An upright linear module needs a fixed strip over its screw, to keep out dust and fingers. A carriage straddles the strip and moves along it.

Heights are from the module's back, positions from its lower end.

- Length 663 mm, between two end caps. Each cap holds the strip with two M3 screws along its length, 16 mm either side of the centre line at 74.5 mm height.
- Supports under the strip: block faces at 71 mm height, from 159 to 179 mm and from 563 to 663 mm.
- Moving parts: the carriage deck reaches up to 70 mm, its two side ears are 108 mm apart, and a plate passes over at 80 mm.
- The module's side walls are 130 mm apart inside and end at 58 mm height. The carriage deck passes over them.
- A 50 N push with a finger must not press the strip onto the carriage.
- 60 a year.

There are only 10 mm between the carriage deck and the plate above, and the strip must be stiff over a free span of 384 mm. That calls for a thin ribbed section. It is extruded in 6063-T6 and sawn to 663 mm.

The strip is 106 mm wide, which leaves 1 mm to each ear. In height it fills 71 to 78 mm: 1 mm above the deck and 2 mm under the plate.

The strip alone does not keep out fingers or dust. The 1 mm gap seals only beside the ears. Along the rest of each side a slot 71 - 58 = 13 mm high stays open, and a 12 mm finger gets through it to the rails and the screw. No fixed strip can close this slot, because the deck passes through it. So the machine may run only in a closed room with nobody inside, and must be started from outside it. The room's door switch must take the torque off the drives and set the upright module's brake, or the carriage could sink. The guides and the nut need wipers of their own.

A plain 3 mm skin laid on the blocks would bend about 3.6 mm under 50 N and touch the carriage. Four ribs and two edge lips, 4 mm deep, raise the section to about 1,650 mm⁴. It then bends 50 × 384³/(48 × 69,000 × 1,650) = 0.5 mm, half the gap.

The inner pair of ribs also gives the metal for the end screws. Each end has two M3 threads, 9 mm deep, drilled in a jig. The ribs rest on the two blocks, so the top needs no screws.

The model, in FreeCAD:

```python
"""The upright module's cover strip, drawn lying: y runs from its lower end, which is the idle end, and z from the module's back."""

import FreeCAD as App
import Part
from FreeCAD import Vector

REAR = Vector(0, 1, 0)
FRONT = Vector(0, -1, 0)
SIDES = (-1, 1)
PITCH = {3: 0.5, 4: 0.7, 5: 0.8, 6: 1, 8: 1.25, 10: 1.5, 12: 1.5, 16: 2}  # M12 is a fine thread here
COVER_HALF, COVER_W, COVER_TOP, COVER_PORT_U, COVER_RIB_U = 53, 71, 78, 16, 36
COVER_PORT_W = (COVER_W + COVER_TOP) / 2
LENGTH = 663


def at_y(y, spots):
    return [Vector(a, y, b) for a, b in spots]


def drill(shape, spots, way, d, depth):
    return shape.cut([Part.makeCylinder(d / 2, depth, spot, way) for spot in spots])


def tap(shape, spots, way, d, depth):
    """A blind thread, drilled three pitches deeper."""
    shape = drill(shape, spots, way, d, depth)
    return drill(shape, spots, way, d - PITCH[d], depth + 3 * PITCH[d])


def mirrored(half):
    """The whole of an outline from its right half."""
    return half + [(-x, y) for x, y in reversed(half)]


COVER_PORTS = [(s * COVER_PORT_U, COVER_PORT_W) for s in SIDES]


def cover_section():
    skin = COVER_TOP - 3
    ribs = [p for u in (COVER_PORT_U, COVER_RIB_U) for p in ((u - 4.5, skin), (u - 3.5, COVER_W), (u + 3.5, COVER_W), (u + 4.5, skin))]
    half = [*ribs, (COVER_HALF - 4, skin), (COVER_HALF - 3, COVER_W), (COVER_HALF, COVER_W), (COVER_HALF, COVER_TOP - 2), (COVER_HALF - 2, COVER_TOP)]
    points = at_y(0, mirrored(half))
    return Part.Face(Part.makePolygon(points + points[:1]))


part = cover_section().extrude(REAR * LENGTH)
for v, way in [(0, REAR), (LENGTH, FRONT)]:
    part = tap(part, at_y(v, COVER_PORTS), way, 3, 9)

result = part
Part.show(result)
```
